Needed 3,000 times a year, this part closes the battery box of a small balancing robot and carries the electronics above it. With the datum at the middle of the box's rim, the box is 88 mm wide (x) and 76 mm deep (y), its side walls rounded to 2.4 mm at their upper corners and its front and rear walls ending at z −1.2, with M2.5 threads in its front wall at x ±18 and in its rear wall at x ±36, all at z −6.5; a circuit board is held at z 10 by M2.5 fixings at x ±28, y ±23.5, and the battery presses on the underside through thin foam, so nothing may stand out there. Two flat cables climb the outside of the rear wall within x ±28, out to y 39.2, two battery wires rise within x ±2.5 between y 30.5 and 36.5, and when the robot falls backward the floor must not reach the cables, while 100 N pushes fore or aft 48 mm above the rim.

A channel open at both ends is enough, because the box has its own side walls. I bend it from 1.2 mm steel DC01, laser cut and powder coated: 88 mm long, 79 mm over the skirts, which leaves 0.3 mm of play on each side, and 22 mm high.

The rear skirt is cut away over 58 mm, and the top there ends at y 35. The cables rise in that gap. The two 15 mm ears left beside it reach y 39.5, just past the cables, so they meet the floor first. A further notch, 20 mm wide and reaching forward to y 30.5, passes the battery wires and leaves room for a rubber edge.

Four 4.2 mm holes take pressed-in spacers that end flush underneath. A fall loads each with up to 100 × 48 / 47 / 2 = 51 N up or down and also bends the sheet around it, which is to be tested. The skirt holes are 3.1 mm and countersunk to 5.5 mm, to keep the screw heads from standing out where the robot lands. The cone of a standard M2.5 head runs to 5.5 mm, though its rim is cut off at 4.7 mm, so in a countersink of only 4.7 mm a head can stand out by (5.5 − 4.7) / 2 = 0.4 mm. At 5.5 mm the countersink is (5.5 − 3.1) / 2 = 1.2 mm deep, which just takes up the sheet.

CAD program (CadQuery, mm):

```python
"""Battery lid. The origin is the middle of its top, 1.2 above the box's rim."""

import cadquery as cq

CLINCH_HOLE = 4.2
BOX_W, BOX_D, BOX_TOP, BOX_T, BOX_R, SKIRT_H = 88, 79, 90.2, 1.2, 1.2, 22
BOX_SCREW_X = 18
BOX_SCREW_Z = 82.5
BOX_SCREW_HEAD = 5.5  # the full cone of an M2.5 head, whose rim is cut off at 4.7
BOX_SCREW_HOLE = 3.1
REAR_SCREW_X = 36
LEAD_BAY_W, LEAD_BAY_Y = 58, 35  # the leads rise in this gap of the rear skirt, so that a fall cannot pinch them
WIRE_NOTCH_W, WIRE_NOTCH_Y = 20, 30.5  # lets the battery's wires out through the lid's top
POST_PITCH = (56, 47)


def channel(length, width, height, wall, radius):
    """A sheet bent to a U that is open downward; its outer top lies at 0."""
    base = cq.Workplane("XY", origin=(0, 0, -height))
    outer = (
        base.box(length, width, height, centered=(True, True, False))
        .edges("|X and >Z")
        .fillet(radius + wall)
    )
    inner = (
        base.box(length, width - 2 * wall, height - wall, centered=(True, True, False))
        .edges("|X and >Z")
        .fillet(radius)
    )
    return outer.cut(inner)


def wall_plane(side, y, z):
    """A plane on the box's front or rear wall; its z points outward."""
    return cq.Plane(origin=(0, side * y, z), xDir=(1, 0, 0), normal=(0, side, 0))


lid = channel(BOX_W, BOX_D, SKIRT_H, BOX_T, BOX_R)

lid = lid.cut(
    cq.Workplane("XY")
    .rarray(*POST_PITCH, 2, 2)
    .circle(CLINCH_HOLE / 2)
    .extrude(-BOX_T)
)

for x, side in ((BOX_SCREW_X, -1), (REAR_SCREW_X, 1)):  # x, and front or rear
    lid = (
        lid.copyWorkplane(cq.Workplane(wall_plane(side, BOX_D / 2, BOX_SCREW_Z - BOX_TOP)))
        .pushPoints([(-x, 0), (x, 0)])
        .cskHole(BOX_SCREW_HOLE, BOX_SCREW_HEAD, 90, depth=BOX_T)
    )

for width, y in ((LEAD_BAY_W, LEAD_BAY_Y), (WIRE_NOTCH_W, WIRE_NOTCH_Y)):
    lid = lid.cut(
        cq.Workplane("XY", origin=(0, y, -SKIRT_H))
        .box(width, BOX_D, SKIRT_H, centered=(True, False, False))
    )

result = lid
```
